The side wall of a robot's case holder is a 3 mm aluminium sheet, 436 mm high, and must not drum or bow when someone pushes it with 100 N. The same piece has to carry two upright plastic ribs, their backs 12 mm off the wall. From the middle of the wide rib at half the wall's height, that rib is 79 mm wide and has M4 threads at ±26 mm lengthwise and ±140 mm in height. A narrow rib, 40 mm wide, is centred 110.5 mm behind it, with threads at ±140 mm. Opposite each thread the wall has a 12 mm hole, for the screw and its driver. The wall runs from 153 mm ahead to 176 mm behind, with shelf screws 128 mm ahead and 151 mm behind. Each holder takes two, so 120 a year.

A shallow channel, open toward the wall, does both jobs: its back is the seat for the ribs, and with the wall it forms a closed box. It is laser-cut from 2 mm 5052, the wall's own family of alloy, so it can be welded on and painted with it.

The channel is 12 mm deep, which puts the ribs where they belong, and 430 mm high, 3 mm short of the wall at each end. It reaches 112.5 mm ahead and 136.5 mm behind, under both ribs but clear of the shelf screws. For 100 N in the middle of its height, the bending moment is 11 N m; over 12.5 mm between wall and back that is about 870 N, or under 2 MPa in the back.

Six 4.5 mm holes take the ribs' screws, put in from the wall's side, so no heads show outside.

The part in build123d (millimetres):

```python
"""Stiffener. x runs up the wall, z points outward."""

from build123d import *

HOLDER_Y = 107
HOLDER_Z = (706, 1142)
HOLDER_T = 2
HOLDER_WALL_T = 3
HOLDER_OUT, HOLDER_MID = HOLDER_Y + HOLDER_WALL_T, sum(HOLDER_Z) / 2
STIFFENER_X, STIFFENER_H = (-209, 40), 12
RIB_X = (-136, -57)
REAR_RIB_X = (-6, 34)
UP = (0, 0, 1)
DOWN = (0, 0, -1)
REAR = (1, 0, 0)
RIGHT = (0, 1, 0)
SIDES = (-1, 1)
CUT = Mode.SUBTRACT
HANGING = (Align.CENTER, Align.CENTER, Align.MAX)
CLEAR = {3: 3.4, 4: 4.5, 5: 5.5, 6: 6.6}


def site(x, y, z, out=UP):
    """The place of a fastener: where its head bears, and the way the head faces."""
    return Location(Plane((x, y, z), z_dir=out))


def sunk(sites, depth):
    return [s * Pos(0, 0, -depth) for s in sites]


def on(places, sites):
    return [place * s for place in places for s in sites]


def holes(sites, d, depth, start=0):
    with Locations(*sunk(sites, start)):
        Cylinder(d / 2, depth, align=HANGING, mode=CUT)


def across(axis, at):
    """The sketch plane square to an axis: (y, z) for x, (x, z) for y, (x, y) for z."""
    return {"x": Plane.YZ.offset(at), "y": Plane.XZ.offset(-at), "z": Plane.XY.offset(at)}[axis]


def outline(corners):
    """A polygon; a third number rounds that corner."""
    with BuildSketch() as sketch:
        with BuildLine():
            Polyline(*[c[:2] for c in corners], close=True)
        make_face()
        for corner in corners:
            if len(corner) > 2:
                fillet(sketch.vertices().sort_by_distance((*corner[:2], 0))[0], corner[2])
    return sketch.sketch


def prism(corners, axis, start, end, mode=Mode.ADD):
    extrude(across(axis, start) * outline(corners), amount=end - start, dir={"x": REAR, "y": RIGHT, "z": UP}[axis], mode=mode)


def pm(half, middle=0):
    return (middle - half, middle + half)


def folded(points, t, axis, start, end, r=None):
    """Folded sheet: one face runs through the points, the metal lies to its left, and bends have the inner radius r."""
    r = r or t
    points = [Vector(*p) for p in points]
    ways = [(b - a).normalized() for a, b in zip(points, points[1:])]
    near, far = [], []
    for point, a, b in zip(points, [ways[0], *ways], [*ways, ways[-1]]):
        inner = point + Vector(-a.Y - b.Y, a.X + b.X) * (t / (1 + a.dot(b)))
        turn = a.cross(b).Z
        radii = ((), ()) if abs(turn) < 1e-9 else ((r + t,), (r,)) if turn > 0 else ((r,), (r + t,))
        near.append((point.X, point.Y, *radii[0]))
        far.append((inner.X, inner.Y, *radii[1]))
    prism(near + far[::-1], axis, start, end)


RIBS, REAR_RIBS = ([Location(Plane((sum(x) / 2, s * (HOLDER_OUT + STIFFENER_H), HOLDER_MID), UP, (0, s, 0))) for s in SIDES] for x in (RIB_X, REAR_RIB_X))
RIB_SCREW, REAR_RIB_SCREW = ([site(i * 140, y, -HOLDER_T, DOWN) for i in SIDES for y in rows] for rows in ((-26, 26), (0,)))

half, shift = (STIFFENER_X[1] - STIFFENER_X[0]) / 2, (sum(RIB_X) - sum(STIFFENER_X)) / 2
with BuildPart() as p:
    folded([(shift + half, -STIFFENER_H), (shift + half, 0), (shift - half, 0), (shift - half, -STIFFENER_H)], HOLDER_T, "x", *pm(215))
    holes(RIB_SCREW + on([RIBS[0].inverse() * REAR_RIBS[0]], REAR_RIB_SCREW), CLEAR[4], HOLDER_T)

result = p.part
```
